The long sides of a robot's shell are 1.5 mm steel sheet, and their free top edges feel soft. Each edge needs stiffening, and each must also take one countersunk M4 screw that holds the deck down from above.

Datum: that screw, 10.5 inboard of the shell's inner face, with the deck's underside level with the shell's top edge. Going forward from it, the side is straight up to a cross wall at 175. Going back, it is straight for 243, and then the corner begins. Left and right are mirror images in this. The clips on the shell, and the leads in them, begin 25 below the deck. Just behind the cross wall one lead on each side runs higher, 19 below the deck and 22 inboard of the shell's inner face.

A countersunk head centres itself in the deck, while the shell's welds scatter by some tenths of a millimetre. Hands lean on the edge during service. The piece is painted with the shell. 600 a year, and stores would like a single part number.

An angle along the edge gives the sheet a second direction to resist bending, and its level leg is a place for the thread. I take DC01, 1.5 thick, laser cut and bent once, then spot welded inside the shell. The legs are 22 down, 3 clear of the clips, and 20 inboard.

It is 390 long and sits off-centre, from 160 ahead of the screw to 230 behind it. That uses most of the straight side and stays 15 clear of the cross wall and 13 clear of the corner.

Off-centre would normally mean a left and a right piece. Instead there are two holes, 35 on either side of the middle: one serves the left side, the other the right. That gives the single part number.

The holes are 9.35 and take a floating clinch nut, whose thread shifts by 0.4 each way to meet the countersunk screw. The nut is pressed in before the angle is welded, so it must be masked above and below for painting: paint would lock the float and foul the thread.

The model, in OpenSCAD:

```openscad
// Side angle, drawn upside down: z = 0 is the deck's underside and z points down. x = 0 is the shell's inner face, and y = 0 lies 35 behind the deck's screw.

$fn = 96;

SKIN = 1.5;
SHEET = 1.5;
FLOATING = [9.35, 11.2, 3.3];  // hole, body and height of a floating clinch nut M4, whose thread shifts 0.4 each way to meet a countersunk screw
EDGE_SCREW = 12;
TAB_FOOT = 20;
TAB_HEIGHT = 22;
TAB_HOLE = EDGE_SCREW - SKIN;
SIDE_ANGLE = 390;
SIDE_ANGLE_X = 35;
eps = 0.01;

// The section of a sheet with a square bend, whose inner radius is the sheet's thickness.
module bent(foot, height, thickness) {
    intersection() {
        square([foot, height]);
        difference() {
            offset(r = 2 * thickness)
                translate([2 * thickness, 2 * thickness]) square([foot, height]);
            offset(r = thickness)
                translate([2 * thickness, 2 * thickness]) square([foot, height]);
        }
    }
}

// An angle along y that is spot welded inside the skin, with its back on x = 0 and its foot on z = 0.
module angle(length, nut, holes) {
    difference() {
        rotate([90, 0, 0])
            linear_extrude(height = length, center = true)
                bent(TAB_FOOT, TAB_HEIGHT, SHEET);
        for (y = holes)
            translate([TAB_HOLE, y, -eps])
                cylinder(d = nut[0], h = SHEET + 2 * eps);
    }
}

angle(SIDE_ANGLE, FLOATING, [-SIDE_ANGLE_X, SIDE_ANGLE_X]);
```
